Between a ball nut and the plate that drives 96 pistons in a pipetting head, this part passes on up to 620 N downward and about 300 N upward; one goes in each of 150 machines a year, in a dry, enclosed space. Taking the plate's top as zero and the screw's axis as centre, the plate has four M3 threads on a 14.85 mm square and a central well 11 mm across for the end of the 8 mm screw, and a bridge lies 53 mm above. The nut is 16 mm high, with a 27 mm flange, 4 mm thick, at its lower end and holes on the same square; after 17 mm of upward travel its top must meet the bridge as a hard stop, and a neighbouring part begins 30 mm to one side.

The stop fixes the height: 53 − 17 − 16 = 20 mm between plate and nut flange. Both end faces must be parallel, or the nut would pull the screw sideways, so the post is milled from 6061-T6 and left plain.

The outline is a 30 mm square with 3 mm corners. It supports the whole 27 mm flange and stays 15 mm away from the neighbour. At 620 N the compression is under 1 MPa, so nothing is gained by a stronger metal.

An 11 mm bore matches the well below and leaves 1.5 mm of air all round the screw, which runs down through the post as the pistons rise.

Four 3.4 mm holes run the full height. One set of long M3 screws then clamps nut, post and plate together, and the post needs no threads of its own. Between each hole and the bore 3.3 mm of wall remains.

The model, in FreeCAD:

```python
"""Nut post."""

import FreeCAD as App
import Part
from FreeCAD import Vector

TIP_SEAT = 7
CONE_Z = 320
STRIPPER_T = 5.5
STRIPPER_Z = CONE_Z + TIP_SEAT + 0.5
BLOCK_Z = STRIPPER_Z + STRIPPER_T
BLOCK_H = 40
ARM_Z = BLOCK_Z + BLOCK_H
ARM_H = 88
SEAL_T = 6
HOLDER_T = 8
CAP_T = 12
DRAW, BLOW_OUT, STRIP = 17, 2, 7  # the full draw is 214 microlitres; a tip holds 268 under its nozzle
HOLDER_Z = ARM_Z + SEAL_T + BLOW_OUT + STRIP
CAP_Z, BRIDGE_Z = HOLDER_Z + HOLDER_T, ARM_Z + ARM_H
NUT_Z = CAP_Z + CAP_T
NUT_H = 16
NUT_HOLES = 14.85
NUT_BORE = 11
POST_W, POST_H = 30, BRIDGE_Z - DRAW - NUT_H - NUT_Z


def grid(w, h, at=(0, 0)):
    return [(at[0] + i * w / 2, at[1] + j * h / 2) for i in (-1, 1) for j in (-1, 1)]


CLEARANCE = {2.9: 3.4, 3: 3.4, 3.5: 3.9, 4: 4.5, 4.8: 5.3, 5: 5.5, 6: 6.6}
NUT_SCREWS = grid(NUT_HOLES, NUT_HOLES)


def holes(shape, places, d, top, bottom):
    """Cuts a round hole at each place, between two heights on its axis."""
    for x, y in places:
        shape = shape.cut(Part.makeCylinder(d / 2, top - bottom, Vector(x, y, bottom)))
    return shape


part = Part.makeBox(POST_W, POST_W, POST_H, Vector(-POST_W / 2, -POST_W / 2, 0))
part = part.makeFillet(3, [e for e in part.Edges if e.BoundBox.ZLength > POST_H / 2])
part = holes(part, [(0, 0)], NUT_BORE, POST_H, 0)
part = holes(part, NUT_SCREWS, CLEARANCE[3], POST_H, 0)

result = part
Part.show(result)
```
